A grip pad floats 1.5 mm on its carrier so that a switch can feel the part. Two of these guide it, which makes 6,000 a year.

Measured down from the upper face of the pad's steel plate:
- the plate is 2.66 mm thick, with a reamed 4 mm seat that has a 0.3 mm countersink on top; the pin must stay fixed in it;
- two PTFE-lined bushes of 4 mm bore, 4 mm long, lie between 4.16 and 17.98 mm with the pad released;
- a DIN 6799 clip, size 3.2 and 0.6 mm thick, bears on the carrier at 17.98 mm and holds the pad against about 1 N of spring per pin;
- the cylinder body is at 22.7 mm, and the pin comes 1.5 mm closer when the pad is pressed.

Above the plate lies 1.9 mm of moulded silicone. Bending reaches about 400 N mm when a part touches one corner.

The pin has to grip the plate yet slide in the bushes, with nearly the same diameter for both. Only the length inside the plate is 4.03 mm, for a 0.03 mm press. The rest is 3.92 mm and runs with 0.08 mm of play. A 0.3 mm taper between them leads the pin into its seat.

It is turned from stainless 303 and parted in one chucking, so both diameters share an axis. The running length gets a fine finish for the PTFE.

A head of 5.2 x 0.7 mm sets the depth and takes the clip's pull. It leaves over 1 mm of silicone above it.

The clip's groove is 3.2 x 0.7 mm, with 1.2 mm of pin beyond it. The total below the head is 19.8 mm, which clears the body by 1.4 mm with the pad pressed. Bending gives 400 / 5.9 = 68 MPa in the shank.

The model, in build123d:

```python
"""Guide pin. The face of its head that lies on the plate is z = 0; only the length inside the plate has the press fit."""

from build123d import *

LEAD_IN = 0.3
BODY_L = 32.5
ROD_OUT = 8.2
ROD_END_Z = BODY_L + ROD_OUT
SHEET = 1.52
CARRIER_H = 10
SOCKET_L = 2
CARRIER_Z = ROD_END_Z - SOCKET_L
PAD_GAP = 3
PAD_LIP_T = 0.8
PLATE_T = 2.66
PAD_Z = CARRIER_Z + CARRIER_H + PAD_GAP
PLATE_Z = PAD_Z + PAD_LIP_T
KEEL_H = SHEET  # the carrier's guide bores run on this far below its underside, to the face that the clip bears on
PIN_D, PIN_PLAY, PIN_PRESS, PIN_HEAD_D, PIN_HEAD_L = 4, 0.08, 0.03, 5.2, 0.7
CLIP_GROOVE_D = 3.2
CLIP_GROOVE_W = 0.7
CLIP_T = 0.6
PIN_TIP = 1.2
KEEL_Z = CARRIER_Z - KEEL_H
PIN_L = PLATE_Z + PLATE_T - KEEL_Z + CLIP_T + PIN_TIP
UP = (Align.CENTER, Align.CENTER, Align.MIN)
DOWN = (Align.CENTER, Align.CENTER, Align.MAX)


def circles_at(part, z, d):
    """The round edges of diameter d at height z."""
    return [e for e in part.edges().filter_by(GeomType.CIRCLE) if abs(e.arc_center.Z - z) < 1e-4 and abs(2 * e.radius - d) < 1e-4]


shank = PIN_D - PIN_PLAY
with BuildPart() as pin:
    Cylinder(PIN_HEAD_D / 2, PIN_HEAD_L, align=UP)
    Cylinder((PIN_D + PIN_PRESS) / 2, PLATE_T - LEAD_IN, align=DOWN)
    with Locations((0, 0, -PLATE_T)):
        Cone(shank / 2, (PIN_D + PIN_PRESS) / 2, LEAD_IN, align=UP)
    Cylinder(shank / 2, PIN_L, align=DOWN)
    chamfer(circles_at(pin, -PIN_L, shank), LEAD_IN)
    with Locations((0, 0, PIN_TIP - PIN_L)):
        Cylinder(PIN_D / 2, CLIP_GROOVE_W, align=UP, mode=Mode.SUBTRACT)
        Cylinder(CLIP_GROOVE_D / 2, CLIP_GROOVE_W, align=UP)

result = pin.part
```
